- Catches a drone's folding arm at the end of its swing, stops it there and holds it until someone pulls it out by hand.
- The arm is a 16 mm tube. It arrives sideways, moving level between two flat plates.
- Datum: the seated tube's axis, midway between the plates. Their inner faces are 10.5 mm above and below.
- Both plates have 2.9 mm holes for M2.5 screws, 9 and 18 mm from the axis, on the side away from the arriving arm.
- In flight the tube pushes up with 92 N. Jolts pull it toward the mouth with 19 N.
- A half-caught arm must be easy to see.
- Outdoors, damp, -10 to 45 °C, folded daily.
- 24,000 a year.

The part must spring for years in damp heat, so it is injection moulded in acetal, which keeps its spring where nylon softens. The grade must be UV-stabilised, since sunlight makes plain acetal brittle. The profile lies along the mould's draw.

The mouth is 14.8 mm, so each jaw has to lift 0.6 mm to pass the tube. The jaws' outer faces slope away from the plates and leave 0.8 mm at the crests, enough for that lift. The opening is 16.1 mm wide up to a short 25 degree lead-in, so the tube runs free until just before it snaps, and has little room to rest half caught. The seat's closed back is the stop.

Behind it a post fills the 21 mm between the plates. Four 3.5 mm holes take heat-set M2.5 inserts, since screws cut straight into acetal would wear the thread. Pockets core the post and the 5 mm web behind the seat, leaving side walls near 1.6 mm there that cool without sinking. The web pocket's floor is thicker, 2.6 mm, and may sink a little, on a face that touches nothing.

Holding force and lift under 92 N are to be tested.

The model, in FreeCAD:

```python
"""Arm clip. The tube wedges the jaws apart and settles behind their crests, which keep it against the back of the seat. The jaws are drawn unsprung."""

import FreeCAD as App
import Part
from FreeCAD import Vector
from math import cos, radians, sin, tan

HUB_GAP = 21
DRAFT = 1
INSERT_HOLE_D = 3.5
TUBE_D = 16
CLIP_W, CLIP_BACK, CLIP_TIP = 9, 22, -10
CLIP_MOUTH, CLIP_CREST, CLIP_LAND = 14.8, -2.75, 0.3  # a catch of 0.6 a jaw; the seated tube keeps each crest sprung by 0.1, with 20 N
CLIP_WRAP = 104  # the seat follows the tube so far round from its back, and then rises to the crest
CLIP_LEAD_ANGLE, CLIP_FLARE = 25, 16.1  # the tube runs free up to a short, steep lead-in
JAW_ROOT, JAW_RELIEF = 6, 1.6  # the jaws slope away from the plates, so that they can spring
CLIP_NOTCH_X, CLIP_NOTCH_D = 17, 8
CLIP_SCREWS, CLIP_HOLE_DEPTH = (9, 18), 5.2
CLIP_POCKET = (1.8, 5.8)  # cores out the post between its screws
WEB_POCKET, WEB_POCKET_X, WEB_POCKET_DEPTH = (1.8, 7.6), 10.6, 6.4  # cores out its web, from the +y side

ORIGIN, X_AXIS, Z_AXIS = Vector(0, 0, 0), Vector(1, 0, 0), Vector(0, 0, 1)


def both_sides(half):
    """A closed outline from its half on +y, given from -x to +x."""
    return [(x, -y) for x, y in half] + list(reversed(half))


def grown(half, grow):
    """A half outline with each of its lines moved outwards."""
    points = [Vector(x, y, 0) for x, y in half]
    normals = [Vector(a.y - b.y, b.x - a.x, 0).normalize() for a, b in zip(points, points[1:])]
    moved = [p + (m + n) * (grow / (1 + m.dot(n))) for p, m, n in zip(points, normals[:1] + normals, normals + normals[-1:])]
    return [(p.x, p.y) for p in moved]


def drafted(profile, height, angle=DRAFT):
    """A prism up from the XY plane, its sides leaning out by the angle; profile gives the outline for a growth."""
    upper = profile(height * tan(radians(angle)))
    upper.translate(Vector(0, 0, height))
    return Part.makeLoft([profile(0), upper], True, True)


def both_ways(half):
    """A prism from the XY plane, laid along y to each side of the parting line."""
    return [half.rotated(ORIGIN, X_AXIS, angle) for angle in (90, -90)]


def rounded_pocket(center_x, size, height, radius=0.6):
    def profile(grow):
        x, y, r = size[0] / 2 + grow, size[1] / 2 + grow, radius + grow
        edges = []
        start = Vector(center_x + x, r - y, 0)
        for sx, sy, first, last in ((1, 1, 0, 90), (-1, 1, 90, 180), (-1, -1, 180, 270), (1, -1, 270, 360)):
            center = Vector(center_x + sx * (x - r), sy * (y - r), 0)
            a, b, c = [center + Vector(r * cos(radians(t)), r * sin(radians(t)), 0) for t in (first, (first + last) / 2, last)]
            edges += [Part.LineSegment(start, a).toShape(), Part.Arc(a, b, c).toShape()]
            start = c
        return Part.Wire(edges)

    return drafted(profile, height)


def post_cores(inserts, pocket_x):
    """The insert holes and the pocket between the screws, from a post's upper face."""
    floor = HUB_GAP / 2 - CLIP_HOLE_DEPTH
    cores = [Part.makeCylinder(INSERT_HOLE_D / 2, CLIP_HOLE_DEPTH + 1, Vector(x, 0, floor)) for x in inserts]
    pocket = rounded_pocket(pocket_x, CLIP_POCKET, CLIP_HOLE_DEPTH + 1)
    pocket.translate(Vector(0, 0, floor))
    return cores + [pocket]


def clip_cores():
    return post_cores(CLIP_SCREWS, sum(CLIP_SCREWS) / 2)


def clip_web_core():
    core = rounded_pocket(WEB_POCKET_X, WEB_POCKET, WEB_POCKET_DEPTH + 1).rotated(ORIGIN, X_AXIS, -90)
    core.translate(Vector(0, CLIP_W / 2 - WEB_POCKET_DEPTH, 0))
    return core


def notch_profile(grow):
    top, half = HUB_GAP / 2, CLIP_NOTCH_D / 2
    outline = both_sides(grown([(CLIP_NOTCH_X, half), (CLIP_BACK - 1, half), (CLIP_BACK, half + 1), (CLIP_BACK, top + 1), (CLIP_BACK + 2, top + 1)], grow))
    points = [Vector(x, y, 0) for x, y in outline]
    arc = Part.Arc(points[-1], Vector(CLIP_NOTCH_X - half - grow, 0, 0), points[0])
    return Part.Wire(Part.makePolygon(points).Edges + [arc.toShape()])


def clip_post(skyline, opening, cores):
    """A post between the plates, with its notch and cores. The tube lies along y, in the opening."""
    outline = [Vector(x, -CLIP_W / 2, z) for x, z in both_sides([*skyline, (CLIP_BACK + 1, HUB_GAP / 2)])]
    post = Part.Face(Part.makePolygon(outline + outline[:1])).extrude(Vector(0, CLIP_W, 0))
    post = post.cut(both_ways(opening))
    post = post.cut(both_ways(drafted(notch_profile, CLIP_W / 2)))
    return post.cut(cores + [core.rotated(ORIGIN, X_AXIS, 180) for core in cores])


top, seat, mouth = HUB_GAP / 2, TUBE_D / 2, CLIP_MOUTH / 2
wrap_x, wrap_z = seat * cos(radians(CLIP_WRAP)), seat * sin(radians(CLIP_WRAP))
land = CLIP_CREST - CLIP_LAND
flare = land - (CLIP_FLARE / 2 - mouth) / tan(radians(CLIP_LEAD_ANGLE))
# the rise from the crest runs on past the seat, which then bounds it
end_x = seat + 1
end_z = mouth + (end_x - CLIP_CREST) * (wrap_z - mouth) / (wrap_x - CLIP_CREST)
jaw = [(CLIP_TIP - 2, top), (CLIP_TIP, top), (CLIP_TIP, CLIP_FLARE / 2), (flare, CLIP_FLARE / 2), (land, mouth), (CLIP_CREST, mouth), (end_x, end_z)]


def jaw_profile(grow):
    points = [Vector(x, y, 0) for x, y in both_sides(grown(jaw, grow))]
    return Part.makePolygon(points + points[:1])


depth = CLIP_W / 2
tube = Part.makeCone(seat, seat + depth * tan(radians(DRAFT / 2)), depth).rotated(ORIGIN, Z_AXIS, 180)
entry_x = (CLIP_CREST + wrap_x) / 2
entry = Part.makeBox(20, 40, depth, Vector(entry_x - 20, -20, 0))
opening = drafted(jaw_profile, depth, DRAFT / 2).common(tube.fuse(entry))

clip = clip_post([(CLIP_TIP - 1, top - JAW_RELIEF), (JAW_ROOT, top)], opening, clip_cores())
clip = clip.cut(clip_web_core())

result = clip.removeSplitter()
Part.show(result)
```
